A toothed aluminium pulley sits on the end of a 25 mm lift shaft and must be clamped against the bearing behind it. Design the piece that closes the end; 400 a year. From the pulley's end face: the shaft stops 0.5 mm inside, with an M5 thread on its axis. The face is flat out to 67 mm diameter, but a keyway breaks it up to 15.8 mm from the axis. Fixed cables pass 11 mm outside the face while the shaft turns at 150 rpm. Allow 4 kN of clamping force. The place is dry and under a cover.

A flat disc does this, and laser-cut S235 is cheaper than turning one. At 34 mm diameter it reaches 17 mm from the axis, so it covers the keyway and keeps the key in. Outside the shaft and the keyway it covers about 390 mm², and 4 kN presses on the aluminium at 10 MPa. As the shaft stops short, the force goes into the pulley and not the shaft's end.

I make it 4 mm thick, enough to sink the head of an M5 countersunk screw flush. The whole end then stands only 4 mm out, with nothing to catch the cables 7 mm further on. The steel is zinc-plated.

The model, in FreeCAD:

```python
"""End washer."""

import FreeCAD as App
import Part
from FreeCAD import Vector

CLEAR = {3: 3.4, 4: 4.5, 5: 5.5, 6: 6.6, 8: 9, 10: 11}  # ISO 273 clearance holes
END_WASHER_T = 4


def countersunk(shape, d, places, depth):
    """Holes for ISO 10642 screws whose heads lie at the places."""
    head = 1.12 * d - CLEAR[d] / 2
    for place in places:
        cone = Part.makeCone(CLEAR[d] / 2, 1.12 * d, head, place - Vector(0, 0, head))
        hole = Part.makeCylinder(CLEAR[d] / 2, depth, place - Vector(0, 0, depth))
        shape = shape.cut(cone).cut(hole)
    return shape.removeSplitter()


p = Part.makeCylinder(34 / 2, END_WASHER_T)
p = countersunk(p, 5, [Vector(0, 0, END_WASHER_T)], END_WASHER_T)

result = p
Part.show(result)
```
